- Battery cover in the belly of a small vibrating cat toy. Children may get hold of the toy, so it opens only with a tool.
- Measured in mm from floor z 0, nose y 0, centreline x 0.
- Housing above: flat joint at z 5.6 from y 25.1 to the tail at y 42.5; outline there 9.4 wide in front, 8.7 at y 36, 4.6 at the tail.
- Housing floor ahead of it: z 3.4–4.5, with a notch 4.3 wide above it, open to y 24.25.
- Button cell 11.6x5.4 on edge, centre y 31.1, z 8.35; the cover carries it from below.
- Threaded M1.6 insert in the housing: y 39.8, from z 5.6 up.
- Bought screw M1.6x4, threaded over its last 1.6, waist 1.1; it must stay in the cover when undone.
- At least 1 clear of the floor.
- 300,000 a year.

The cell reaches down to z 2.55, below the housing's belly, so the door needs a bulge. Its wall is 1.0 mm thick and its lowest point is at z 1.5, which keeps the floor clearance.

The rest is a plate 2.2 mm thick, and the screw sets that figure: a 0.6 mm lip plus a 1.6 mm chamber for the thread. The lip's hole is 1.3 mm. The M1.6 thread is forced through it once, and after that the 1.1 mm waist turns freely in it. Undone, the thread sits in the chamber and can't fall out.

At the front a tongue 4.0 mm wide reaches 0.7 mm over the housing's floor, so one screw is enough. The front edge below the tongue leans back by 35°, which lets the door swing in.

It is injection moulded in clear ABS. The cradle and the chamber open upward and the bulge tapers downward, so a plain two-part mould releases it.

CAD program (FreeCAD, mm):

```python
"""Door."""

import math

import FreeCAD as App
import Part
from FreeCAD import Vector

BACK_REAR, BACK_HALF_W = 43.9, 7.7
SEAM_Z = 9.7  # the shell sits on the housing here
WALL, BULGE_WALL = 1.1, 1.0  # housing, door and ribs
DRAFT, RIB_DRAFT = 1.0, 0.5
PLAY = 0.05  # a side, between the cell's rim and its cradle
FIT, ROOM = 0.1, 0.2  # a side round a bought part, and where the sizes of two mouldings add up
LEAD_IN = 0.3
CELL_D = 11.6
CELL_H = 5.4
BELLY_Z = 3.4
FLOOR_Z = BELLY_Z + WALL
HULL = [  # y, half width at the seam, lean of the wall, radius of the bilge
    (3.1, 4.4, DRAFT, 3.6),
    (14.5, 4.5, DRAFT, 3.6),
    (17.0, 5.0, 9, 3.4),
    (19.4, 5.5, 4, 2.4),
    (23.0, 5.5, 4, 2.4),
    (26.0, 5.35, 11, 2.0),
    (35.8, 4.8, 6, 1.6),
    (42.6, 2.5, 3, 1.3),
]
TAIL_R = 0.9
CELL_Y, CELL_Z = 31.1, 8.35
BAY_HALF_W = CELL_H / 2 + 0.15
CRADLE_R = CELL_D / 2 + PLAY
DOOR_Y, DOOR_Z, DOOR_SWING = 25.1, 5.6, 35  # with the door off, 3 of the cell stand out for the fingers
TONGUE_W, TONGUE_REACH, TONGUE_PLAY = 4.0, 0.7, 0.15
SCREW_Y, KEEPER_D, KEEPER_T, CHAMBER_D = 39.8, 1.3, 0.6, 1.8


def rounded_wire(a, b, c, d, radius):
    """A closed four-sided wire with its corners b and c rounded."""
    arcs = []
    for before, corner, after in ((a, b, c), (b, c, d)):
        u = (before - corner).normalize()
        v = (after - corner).normalize()
        half_angle = u.getAngle(v) / 2
        setback = radius / math.tan(half_angle)
        inward = (u + v).normalize()
        middle = corner + inward * (radius / math.sin(half_angle) - radius)
        arcs.append((corner + u * setback, middle, corner + v * setback))
    first, second = arcs
    return Part.Wire([
        Part.LineSegment(a, first[0]).toShape(),
        Part.Arc(*first).toShape(),
        Part.LineSegment(first[2], second[0]).toShape(),
        Part.Arc(*second).toShape(),
        Part.LineSegment(second[2], d).toShape(),
        Part.LineSegment(d, a).toShape(),
    ])


def prism(points, half_width):
    """A side view, given as (y, z) points, extruded to both sides of the middle."""
    corners = [Vector(-half_width, y, z) for y, z in points]
    face = Part.Face(Part.makePolygon(corners + corners[:1]))
    return face.extrude(Vector(2 * half_width, 0, 0))


def hull_section(y, half, lean, radius, rake):
    """A U across the housing, which narrows from the seam down. rake drafts an end wall."""

    def corner(side, z):
        drop = SEAM_Z - z
        return Vector(side * (half - drop * math.tan(math.radians(lean))), y + rake * drop * math.tan(math.radians(DRAFT)), z)

    return rounded_wire(corner(1, SEAM_Z), corner(1, BELLY_Z), corner(-1, BELLY_Z), corner(-1, SEAM_Z), radius)


def hull_body():
    """Housing and door together, as one solid block."""
    rakes = [1] + [0] * (len(HULL) - 2) + [-1]
    hull = Part.makeLoft([hull_section(*row, rake) for row, rake in zip(HULL, rakes)], True, True)
    tail = max(hull.Faces, key=lambda f: f.CenterOfMass.y)
    edges = sorted(tail.Edges, key=lambda e: e.CenterOfMass.z)[:-1]
    return hull.makeFillet(TAIL_R, edges)


def cell_disc(radius, half_width, edge_r):
    """A disc about the cell's axis. It thickens toward its middle, which gives its lower part draft."""
    hub = half_width + radius * math.tan(math.radians(DRAFT))
    section = rounded_wire(
        Vector(hub, CELL_Y, CELL_Z),
        Vector(half_width, CELL_Y + radius, CELL_Z),
        Vector(-half_width, CELL_Y + radius, CELL_Z),
        Vector(-hub, CELL_Y, CELL_Z),
        edge_r,
    )
    return Part.Face(section).revolve(Vector(0, CELL_Y, CELL_Z), Vector(1, 0, 0), 360)


def door_outside():
    """The hull's rear floor with a bulge for the cell, and the tongue that hooks over the housing's floor."""
    front, tip, under = DOOR_Y + ROOM, DOOR_Y - TONGUE_REACH, FLOOR_Z + TONGUE_PLAY
    block = hull_body().fuse(cell_disc(CRADLE_R + BULGE_WALL, BAY_HALF_W + BULGE_WALL, BULGE_WALL))
    # its front edge leans back, so that the door can swing
    block = block.common(prism([(front + FLOOR_Z * math.tan(math.radians(DOOR_SWING)), 0), (BACK_REAR, 0), (BACK_REAR, DOOR_Z),
                                (front, DOOR_Z), (front, FLOOR_Z)], BACK_HALF_W))
    tongue = prism([(tip + LEAD_IN, under), (front, under), (front, DOOR_Z), (tip, DOOR_Z), (tip, under + LEAD_IN)], TONGUE_W / 2)
    block = block.fuse(tongue).removeSplitter()
    # lead-in for the screw
    return block.cut(Part.makeCone(KEEPER_D / 2 + FIT, KEEPER_D / 2 - FIT, 2 * FIT, Vector(0, SCREW_Y, BELLY_Z)))


def door_room():
    """The cell's cradle, and the screw's lip and chamber."""
    mouth = math.sqrt(CRADLE_R**2 - (CELL_Z - DOOR_Z + 2 * LEAD_IN) ** 2)
    cradle = cell_disc(CRADLE_R, BAY_HALF_W, LEAD_IN)
    # the cradle's front opens out, and swings clear of the cell
    opening = prism([(CELL_Y - mouth + FIT, DOOR_Z - 2 * LEAD_IN), (CELL_Y, DOOR_Z), (CELL_Y - mouth - WALL, DOOR_Z + FIT)],
                    BAY_HALF_W - FIT)
    depth = DOOR_Z - BELLY_Z
    lip = Part.makeCylinder(KEEPER_D / 2, depth, Vector(0, SCREW_Y, BELLY_Z - LEAD_IN))
    chamber = Part.makeCone(CHAMBER_D / 2, CHAMBER_D / 2 + depth * math.tan(math.radians(RIB_DRAFT)), depth,
                            Vector(0, SCREW_Y, BELLY_Z + KEEPER_T))
    return cradle.multiFuse([opening, lip, chamber]).removeSplitter()


door = door_outside().cut(door_room()).removeSplitter()

result = door
Part.show(result)
```
